Visitors' fingers and seabed grit must stay out of the chain drive at the arm's foot. You design the port half (x > 0) of its cover; the other half meets it at x = 0. One a year.

Datum: the arm's turning axis, y toward the motor, z = 0 on the sheet-metal floor it stands on.
- A round plate of 97 mm radius, underside at z 22 and top at z 32, turns with the arm and closes the top.
- Chain, stops and screws fill the space out to a 98 mm radius and, toward the motor, to x 81 and y 161, up to z 19.
- A 50 mm clutch at y 125 rises to z 29 and shifts ±3 mm along y. Above z 21 it is at most 42 mm across.
- The floor takes M4 screws at (63, -90), (99, 90) and (99, 152), and extends 8 mm past each.
- A switch lead, 2.5 mm thick, leaves at z 11 through (81, -57), heading 22° from x toward y.

It is fitted from the side, once the chain is on. Dry; the odd kick.

A round wall, a box and a raised dome in one shell would take several folded and welded pieces in sheet. For one cover I sinter it in PA12, with 3 mm walls that stand a kick.

The round opening has a 99 mm radius, 2 mm clear of the turning plate. The wall ends at z 25, 3 mm above the plate's underside, so there is no straight way in from the side. From above, finer grit could fall through the 2 mm slot onto the chain, which crosses under it. So I ask the plate's designer for a strip of soft felt, 13 mm wide and 3 mm thick, glued round its edge to fill the slot. It rubs on the top 3 mm of the wall. A wall to z 23 would leave it 1 mm, and a sintered shell of this length can warp by half of that. The other half's designer is asked for the same height. The strip starts at the plate's underside and stands 3 mm above its top, because the dome's roof lies between z 32 and 35. Its radius is 100 mm, and the clutch's upper part comes no nearer than 125 - 21 - 3 = 101 mm. Where the dome's sides end at the round opening, their edges are filed round, so that they don't catch the felt. Toward the motor the inside is 88 mm to the side, 168 mm long and 22 mm high. Over the clutch a dome rises to 32 mm inside, with 30 mm of half width: 3 mm above the clutch, and 2 mm left when the chain is tensioned fully.

A 4 mm flange runs round the foot, with an ear at each M4 screw, and stiffens the edge. The half stops 0.3 mm short of the middle, so both halves sit down without fighting. The 0.6 mm seam between them would let fine grit in: once both are screwed down, I have it taped over, along roof and dome and down the walls to the floor, with the tape cut flush at the round opening. A 5 mm hole in line with the switch lets its lead out, and silicone fills the hole round the 2.5 mm lead.

The part in FreeCAD (millimetres):

```python
"""Port hood."""

import math
import FreeCAD as App
import Part
from FreeCAD import Vector

CLEAR = {3: 3.4, 4: 4.5, 5: 5.5, 6: 6.6, 8: 9, 10: 11, 12: 13.5}
STOP_L = 40
SLEW_RANGE = (-3, 112)
SLEW_CENTRES = 125
MOUNT_Z = 122
MOUNT_T = 6
TURRET_R = 97
DOG_R = 83
DOG_D = 12
SLEW_STOP_Z = 141
HOOD_GAP, HOOD_SEAM, HOOD_X, HOOD_END, HOOD_H, HOOD_DOME, HOOD_WALL, HOOD_FLOOR_T = 2, 0.6, 88, 168, 22, (30, 32), 3, 2  # the felt on the turret plate rubs on the wall above HOOD_H
HOOD_EAR = 8
HOOD_EAR_T = 4
HOOD_EAR_Y = (90, 152)
HOOD_EAR_ANGLE = -55
HOOD_WAY = 5
UP = Vector(0, 0, 1)


def far_end(x, y, r):
    """Edges from (x, y - r) round the end at y to (-x, y - r)."""
    m = r * (1 - math.sqrt(0.5))
    edges = [Part.Arc(Vector(x, y - r), Vector(x - m, y - m), Vector(x - r, y)).toShape()]
    if x > r:
        edges.append(Part.makeLine(Vector(x - r, y), Vector(r - x, y)))
    edges.append(Part.Arc(Vector(r - x, y), Vector(m - x, y - m), Vector(-x, y - r)).toShape())
    return edges


def block(x, y0, y1, height, r):
    """A block from -x to x, with its corners at y1 rounded."""
    edges = [
        Part.makeLine(Vector(-x, y1 - r), Vector(-x, y0)),
        Part.makeLine(Vector(-x, y0), Vector(x, y0)),
        Part.makeLine(Vector(x, y0), Vector(x, y1 - r)),
        *far_end(x, y1, r),
    ]
    return Part.Face(Part.Wire(edges)).extrude(UP * height)


HOOD_R, HOOD_Z = TURRET_R + HOOD_GAP, MOUNT_Z + MOUNT_T + HOOD_FLOOR_T


def hood_ears(side):
    """At the screws of one half of the hood; Y points outward."""
    out = HOOD_WALL + HOOD_EAR
    turn = App.Rotation(UP, side * (HOOD_EAR_ANGLE - 90))
    ears = [App.Placement(turn.multVec(Vector(0, HOOD_R + out, 0)), turn)]
    for y in HOOD_EAR_Y:
        ears.append(App.Placement(Vector(side * (HOOD_X + out), y, 0), App.Rotation(UP, -side * 90)))
    return ears


def hood_plan(wall):
    r, x, end, corner = HOOD_R + wall, HOOD_X + wall, HOOD_END + wall, HOOD_EAR + wall
    y = math.sqrt(r ** 2 - x ** 2)
    edges = [
        Part.Arc(Vector(-x, y), Vector(0, -r), Vector(x, y)).toShape(),
        Part.makeLine(Vector(x, y), Vector(x, end - corner)),
        *far_end(x, end, corner),
        Part.makeLine(Vector(-x, end - corner), Vector(-x, y)),
    ]
    return Part.Face(Part.Wire(edges))


side = 1
ears = hood_ears(side)

(r, high), w = HOOD_DOME, HOOD_WALL
hood = hood_plan(w).extrude(UP * (HOOD_H + w))
hood = hood.fuse(block(r + w, 0, SLEW_CENTRES + r + w, high + w, r + w)).removeSplitter()

# round the rim of the hood and the top of the dome
rim = [f for f in hood.Faces if abs(f.CenterOfMass.z - HOOD_H - w) < 0.01][0]
top = [e for e in hood.Edges if e.CenterOfMass.z > high + w - 0.01]
hood = hood.makeFillet(w / 2, rim.OuterWire.Edges + top)

# flange with ears
flange = [hood_plan(w + HOOD_EAR).extrude(UP * HOOD_EAR_T)]
for ear in ears:
    flange.append(block(HOOD_EAR, -2 * HOOD_EAR, HOOD_EAR, HOOD_EAR_T, HOOD_EAR - 1).transformed(ear.toMatrix()))
hood = hood.multiFuse(flange).removeSplitter()

# inside, with the seam of the bore in the other half
hood = hood.cut(Part.makeCylinder(HOOD_R, 100, Vector(0, 0, -10)).rotated(Vector(), UP, 90 + side * 90))
hood = hood.cut(block(HOOD_X, 0, HOOD_END, HOOD_H, HOOD_EAR))
hood = hood.cut(block(r, 0, SLEW_CENTRES + r, high, r))

for ear in ears:
    hood = hood.cut(Part.makeCylinder(CLEAR[4] / 2, HOOD_EAR_T + 2, ear.Base - UP))

# way for the stop, about the slew axis
way = Part.makeCylinder(HOOD_WAY / 2, STOP_L, Vector(DOG_D / 2 + STOP_L, -DOG_R, SLEW_STOP_Z - HOOD_Z), Vector(1, 0, 0))
hood = hood.cut(way.rotated(Vector(), UP, SLEW_RANGE[1] - 90))

half = Part.makeBox(200, 400, 100, Vector(side * (100 + HOOD_SEAM / 2) - 100, -200, -10))
result = hood.common(half).removeSplitter()
Part.show(result)
```
